The front wheel of each track sits in a sliding fork that a coil spring pushes forward. I need the crosspiece that takes the spring's force into the fork's two cheeks; 120 a year.

Measure from the spring's axis. The spring is 50 mm outside and 25 inside, and presses with 3.2 kN as fitted and 6.2 kN when a stone drives the wheel back. A 20 mm stem runs through the crosspiece, which slides on it by 14 mm. The cheeks meet its ends, 72 mm apart inside, and reach from 10 mm below to 30 mm above the axis.

A track roller turns just beneath. Its rims, from 24 mm out on each side, come up to 23 mm below the axis. Between the rims it stays 40 mm below. Mud gets in.

The whole spring end should be supported, but its lowest 15 mm hang below the cheeks. The plate is therefore a 72 × 40 mm rectangle between the cheeks, merged with a 50 mm disc on the spring's axis. The disc dips 15 mm below the rectangle, between the roller's rims, and keeps 15 mm from its waist.

The stem's hole is 20.5 mm, loose enough to slide with some mud and paint.

For thickness, take half of 6.2 kN at each cheek. The half ring of the spring presses about 24 mm inward of it, which gives 74 N m. At the hole 55 − 20.5 = 34.5 mm of height is left. At 12 mm thick that is 828 mm³ and 90 MPa, comfortable for S235.

A flat profile with one hole is a plain laser job, ready to weld.

The model, in FreeCAD:

```python
"""Fork back. x runs across the track and y is the height over the floor; the spring's axis lies at x = 0, y = AXLE_Z."""

import FreeCAD as App
import Part
from FreeCAD import Vector

AXLE_Z = 146  # height of the spring's axis over the floor
BEAM_W = 100
BEAM_T = 5
FORK_T = 8
FORK_ZS = (136, 176)
FORK_BACK_T = 12
RECOIL_D = 50
PLUNGER_STEM = 20
FORK_PLAY = 1
BEAM_INSIDE = BEAM_W - 2 * BEAM_T
FORK_INSIDE = BEAM_INSIDE - 2 * (FORK_T + FORK_PLAY)

plate = Part.makeBox(FORK_INSIDE, FORK_ZS[1] - FORK_ZS[0], FORK_BACK_T, Vector(-FORK_INSIDE / 2, FORK_ZS[0], 0))
seat = Part.makeCylinder(RECOIL_D / 2, FORK_BACK_T, Vector(0, AXLE_Z, 0))  # the spring's seat
plate = plate.fuse(seat).removeSplitter()
hole = Part.makeCylinder((PLUNGER_STEM + 0.5) / 2, FORK_BACK_T + 2, Vector(0, AXLE_Z, -1))
plate = plate.cut(hole)

result = plate
Part.show(result)
```
